Each toy pterodactyl has two amber eyes that should catch the light, so we need 1,000,000 a year, and one shape should serve left and right. An eye sits in an almond-shaped pocket 8.5 mm long and 4.5 mm high with slightly rounded corners; measured from the pocket's flat floor, the head's skin is about 1.6 mm up at the middle of the eye, 2.0 mm at its lower edge and only 0.9 mm at its upper edge, and the brow and cheek ridges above and below it reach about 2.2 and 3.2 mm. Nothing loads it except fingers and drops, but it must not come loose or present a sharp edge.

To look alive, an eye needs depth of colour and gloss. Tinted polystyrene is clear, cheap and takes the shine of a polished cavity, so the piece needs no paint. It is brittle, but here it is small, solid and backed by the pocket's floor.

The outline is an almond 8.0 × 4.4 mm with one corner cut flat, which leaves about 0.05 mm all round for cement, and more at that corner. But for the cut it is symmetrical end to end and top to bottom, so one moulding fits both sides and cannot go in the wrong way round.

The front is part of a sphere of 8 mm radius. It rises to 2.3 mm in the middle, about 0.7 mm above the skin, and falls to 1.0 to 1.1 mm at the corners, which end below the skin where a nail cannot lift them. The ridges above and below shelter the dome. But the long edges are 2.0 mm up, so the upper one stands about 1.1 mm out of the skin, and left bare it would be a sharp corner that a finger meets. So the front's rim is rounded by 0.3 mm all round.

The gate is at one corner, low on the side, where the pocket hides it. A full corner would leave only about 0.07 mm of room for its scar, and a trimmed gate easily leaves 0.1 to 0.2 mm, which would keep the eye from seating. So that corner is cut back flat by 0.3 mm over its full height, which gives the scar of a gate up to 0.6 mm wide at least 0.25 mm of room; the eye still fits either way round.

The part in CadQuery (millimetres):

```python
"""Eye."""

import cadquery as cq

EYE = (8.6, 4.4)
EYE_RISE = 2.3
EYE_ROUND = 0.3  # on the front's rim, whose upper edge stands out of the skin
EYE_GATE = 3.87  # the corner that takes the gate is cut flat here, 0.3 short of its tip


def almond():
    length, height = EYE[0] / 2, EYE[1] / 2
    return (
        cq.Workplane("XY")
        .moveTo(-length, 0)
        .threePointArc((0, height), (length, 0))
        .threePointArc((0, -height), (-length, 0))
        .close()
    )


def make_eye():
    gate = cq.Workplane("YZ", origin=(EYE_GATE, 0, 0)).rect(10, 10).extrude(1)
    front = cq.Workplane("XZ", origin=(0, 0, EYE_RISE - 8)).sphere(8)
    return (
        almond()
        .extrude(EYE_RISE + 1)
        .cut(gate)
        .edges("|Z")
        .fillet(0.5)  # the flat's ends too, so that the rim's round runs on over it
        .intersect(front)
        .faces("%SPHERE")
        .edges()
        .fillet(EYE_ROUND)
    )


result = make_eye()
```
